- Idler that makes two gripper jaws move equally and in opposite directions.
- It meshes with two racks of module 0.5 and 20 degrees, whose pitch lines lie 9 mm apart, one on each side of its axis. The racks are 3.4 mm thick and their gaps measure 0.798 mm at the pitch line.
- Play in each mesh: 0.025 mm.
- It turns on a bronze bush with a 5.02 mm barrel, 2.9 long, pressed in from below; the bush's 6 mm rim stays outside. The axle's head lies 0.05 mm above the barrel's end.
- Tooth load: 77 N when gripping, 396 N if one jaw is blocked.
- Swings 64 degrees each way at up to 160 rpm, greased.
- One per gripper, 600 a year.

Pitch lines 9 mm apart at module 0.5 give 18 teeth, just above the number at which a 20 degree hob undercuts the root. The blank is turned from 16MnCr5, hobbed and case hardened, and the bore is then ground for the bush.

At 2.9 mm wide it matches the bush's barrel and stays within the racks' 3.4 mm. Gripping puts 77 / (2.9 x 0.5 x 0.31) = 170 MPa on a tooth. A blocked jaw raises that to about 880 MPa, which only a hardened tooth can be asked to stand, and which still has to be tested.

The teeth are 0.773 mm thick at the pitch line, which leaves the 0.025 mm of play. The 5 mm bore leaves 1.4 mm under the tooth roots, and a 0.3 mm lead-in at its lower end starts the bush straight.

CAD program (build123d, mm):

```python
"""Pinion."""

import math
from build123d import *

LEAD = 0.3  # lead-in chamfer
MODULE, PRESSURE_ANGLE, BACKLASH = 0.5, 20, 0.025
PINION_TEETH, PINION_W = 18, 2.9
BUSH_D = 5
MAX_Z = (Align.CENTER, Align.CENTER, Align.MAX)
UNDER = (180, 0, 0)


def bore(d, depth, lead=0):
    """A flat-bottomed hole at the current locations, with a lead-in."""
    Cylinder(d / 2, depth, align=MAX_Z, mode=Mode.SUBTRACT)
    if lead:
        Cone(d / 2, d / 2 + lead, lead, align=MAX_Z, mode=Mode.SUBTRACT)


def gear_outline(module, teeth, backlash):
    """Involute teeth; one stands on +x."""
    pitch_r = module * teeth / 2
    base_r, root_r, tip_r = pitch_r * math.cos(math.radians(PRESSURE_ANGLE)), pitch_r - 1.25 * module, pitch_r + module
    flank_r = max(base_r, root_r)
    involute = lambda r: math.tan(math.acos(min(base_r / r, 1))) - math.acos(min(base_r / r, 1))
    half = lambda r: (math.pi * module - backlash) / 4 / pitch_r + involute(pitch_r) - involute(r)
    at = lambda r, a: (r * math.cos(a), r * math.sin(a))
    step = 2 * math.pi / teeth
    with BuildSketch() as outline:
        with BuildLine():
            for a in (k * step for k in range(teeth)):
                for s in (-1, 1):
                    if root_r < flank_r:
                        Line(at(root_r, a + s * half(flank_r)), at(flank_r, a + s * half(flank_r)))
                    ThreePointArc(*(at(r, a + s * half(r)) for r in (flank_r, pitch_r, tip_r)))
                ThreePointArc(at(tip_r, a - half(tip_r)), at(tip_r, a), at(tip_r, a + half(tip_r)))
                ThreePointArc(at(root_r, a + half(flank_r)), at(root_r, a + step / 2), at(root_r, a + step - half(flank_r)))
        make_face()
    return outline.sketch


with BuildPart() as pinion:
    extrude(gear_outline(MODULE, PINION_TEETH, BACKLASH), amount=PINION_W)
    with Locations(Location((0, 0, 0), UNDER)):
        bore(BUSH_D, PINION_W, LEAD)

result = pinion.part
```
